The bent front cover of a stone-carving machine is open at its left end; this piece closes it, holds an emergency stop and passes half the cover's weight, about 65 N, to a mounting bracket at its rear edge between 70 and 310 mm up. Measured forward and up from the cover's lower rear corner, the cover's outside runs through (0, 0), (42, 0), (115, 170), (50, 620) and (0, 620) mm, in 1.5 mm steel sheet with 2 mm inside bends. The button's axis is at (24, 480); it has a 22 mm neck, a 40 mm head outside and a nut inside. Splash reaches it daily, and 60 a year are made.

The cover's section gives the outline, and the weight is small, so this is a flat laser-cut blank of 1.5 mm DC01, the same gauge as the cover it is welded to. Equal gauges heat evenly in the weld.

It sits inside the bent sheet and not across its end: the outline runs 1.5 mm within the cover's outside, and its three front corners have the 2 mm radius of the bends. The cover then locates it during welding. The rear edge is straight, for the bracket.

The button's hole is 22.5 mm, which leaves 0.25 mm of play around the neck. Behind it, 12.75 mm of steel remains to the rear edge, and the 40 mm head stays 4 mm inside that edge. Powder coating follows when the whole front is welded.

The model, in FreeCAD:

```python
"""Button cheek.

The solid's origin is the cover's lower rear corner: x runs to the rear, so forward is negative, y runs up, and z runs inward from the outer face.
The constants give heights from the underside of the machine's feet, 180 mm below that corner.
"""

import math

import FreeCAD as App
import Part
from FreeCAD import Vector

SHEET = 1.5
SHEET_R = 2
RIM = 800
FRONT_BROW = (-50, RIM)
FRONT_CREASE = (-115, 350)
FRONT_CHIN = (-42, 180)
PORT_PLAY = 0.25
BUTTON_D = 22
FRONT_BUTTON = (-24, 660)  # emergency stop in the left cheek


def turn_at(path, k):
    """The angle by which the path turns at its corner k, positive to the left."""
    (ax, ay), (bx, by), (cx, cy) = (corner[:2] for corner in path[k - 1:k + 2])
    return math.remainder(math.atan2(cy - by, cx - bx) - math.atan2(by - ay, bx - ax), math.tau)


def shifted(path, left):
    """The open path that runs parallel to this one, so far to its left."""
    beside = []
    for k, corner in enumerate(path):
        a, b = (path[k - 1], corner) if k else path[:2]
        turn = turn_at(path, k) if 0 < k < len(path) - 1 else 0
        way, reach = math.atan2(b[1] - a[1], b[0] - a[0]) + turn / 2, left / math.cos(turn / 2)
        radius = [max(r - left * math.copysign(1, turn), 1) for r in corner[2:]]
        beside.append((corner[0] - reach * math.sin(way), corner[1] + reach * math.cos(way), *radius))
    return beside


BEND = SHEET_R + SHEET
FRONT_PATH = [(y, z - FRONT_CHIN[1], *r) for y, z, *r in [(0, RIM), (*FRONT_BROW, BEND), (*FRONT_CREASE, BEND), (*FRONT_CHIN, BEND), (0, FRONT_CHIN[1])]]


def make_front_cheek():
    points = shifted(FRONT_PATH, SHEET)
    corners = [Vector(x, y, 0) for x, y, *radius in points]
    cheek = Part.Face(Part.makePolygon(corners + corners[:1])).extrude(Vector(0, 0, SHEET))
    for x, y, *radius in points:
        if radius:
            middle = Vector(x, y, SHEET / 2)
            edges = [e for e in cheek.Edges if e.CenterOfMass.distanceToPoint(middle) < 0.001]
            cheek = cheek.makeFillet(radius[0], edges)
    return cheek


button_hole = Part.makeCylinder(BUTTON_D / 2 + PORT_PLAY, SHEET + 2, Vector(FRONT_BUTTON[0], FRONT_BUTTON[1] - FRONT_CHIN[1], -1))

result = make_front_cheek().cut(button_hole)
Part.show(result)
```
